- A finger presses this button on the back of a drone to work a switch on the circuit board inside.
- Datum: top of the switch's plunger, z = 0, on the plunger's axis.
- Plunger: 3.5 mm across, bare for 9.6 mm below z = 0. It travels 0.25 mm and needs 1.6 N.
- Guide in the top shell: a round hole from z = 1.9 to 5.2, 8.35 across at the top and 8.45 near the bottom, with a wider mouth below.
- The top shell is lowered over the button, and comes off again for repair. The button then stays with the switch.
- It must not come out through the guide, and must still stand proud of it when pressed.
- Outdoor use in dry weather.
- 60,000 a year.

The button has to stay on the switch when the shell is lifted, so it grips the plunger. A stem reaches 3 mm down over it, with a bore of 3.6 on the 3.5 plunger, and a chamfer at the mouth starts it. Just under the step, the bore has three pointed ribs, 1 mm long above a short lead-in, with a 3.35 circle between their crests. They crush on the plunger, hold without adhesive, and go on with less than 10 N. A plain bore of 3.44 won't do: it takes about 70 N to press on, where a switch of this kind stands about 30, and 0.05 either way on bore and plunger makes it anything from loose to 0.16 tight, which can split the stem. With the same tolerances the ribs are always 0.05 to 0.25 tight, and only their points give way. A step in the bore rests on the plunger's top, so the finger's push doesn't go through the ribs.

The cap is 8 across and has about 0.2 a side in the guide. Its top is at 5.6: 0.4 above the guide's rim, and still 0.15 above it at full travel. A 9.8 flange under the shell keeps it from being pulled out, with 0.4 free above the flange so that the shell never holds the switch down.

It is moulded in ABS, parted under the flange. A core continues up the middle and leaves 1.2 mm under the finger.

The model, in CadQuery:

```python
"""Power button. Its axis is the plunger's; the plunger's top, the brief's z = 0, lies at z = 61.7 here."""

import math
import cadquery as cq

LEAST_DRAFT = 0.6
BUTTON_D = 8
BUTTON_Z = 62.2
BOARD_Z = 47.7
BOARD_T = 1
SWITCH_H = 13
PLUNGER_D = 3.5
PLUNGER_GRIP = 3


def lean(height, angle=LEAST_DRAFT):
    """What a drafted wall gives over its height."""
    return abs(height) * math.tan(math.radians(angle))


def turned(*steps):
    """A round solid about an upright axis through steps (diameter, height)."""
    profile = [(0, steps[0][1]), *((d / 2, z) for d, z in steps), (0, steps[-1][1])]
    return cq.Workplane("XZ").polyline(profile).close().revolve(360, (0, 0), (0, 1))


def peg(d, root, tip):
    """A boss or core pin, d across at its tip and drafted toward its root."""
    return turned((d + 2 * lean(tip - root), root), (d, tip))


plunger_top = BOARD_Z + BOARD_T + SWITCH_H
mouth = plunger_top - PLUNGER_GRIP

button = turned(
    (BUTTON_D + 1.8, BUTTON_Z),
    (BUTTON_D + 1.8, BUTTON_Z + 1),
    (BUTTON_D, BUTTON_Z + 1),
    (BUTTON_D - 0.1, 66.9),
    (BUTTON_D - 0.9, 67.3),
)
button = button.union(peg(PLUNGER_D + 2.2, BUTTON_Z, mouth))  # stem
button = button.cut(
    turned(
        (PLUNGER_D + 0.5, mouth),
        (PLUNGER_D + 0.1, mouth + 0.4),
        (PLUNGER_D + 0.1, plunger_top),
        (2.7, plunger_top),
        (2.6, 66.1),
    )
)

# Three pointed ribs crush on the plunger; they run up to the step, so that the core can be drawn
crest = (PLUNGER_D - 0.15) / 2
levels = (crest + 0.175, plunger_top - 1.4), (crest, plunger_top - 1), (crest, plunger_top + 0.2)
sections = [
    cq.Wire.makePolygon([(r, 0, z), (r + 0.4, -0.23, z), (r + 0.4, 0.23, z)], close=True)
    for r, z in levels
]
rib = cq.Workplane(obj=cq.Solid.makeLoft(sections, True))
for angle in (90, 210, 330):
    button = button.union(rib.rotate((0, 0, 0), (0, 0, 1), angle))

result = button
```
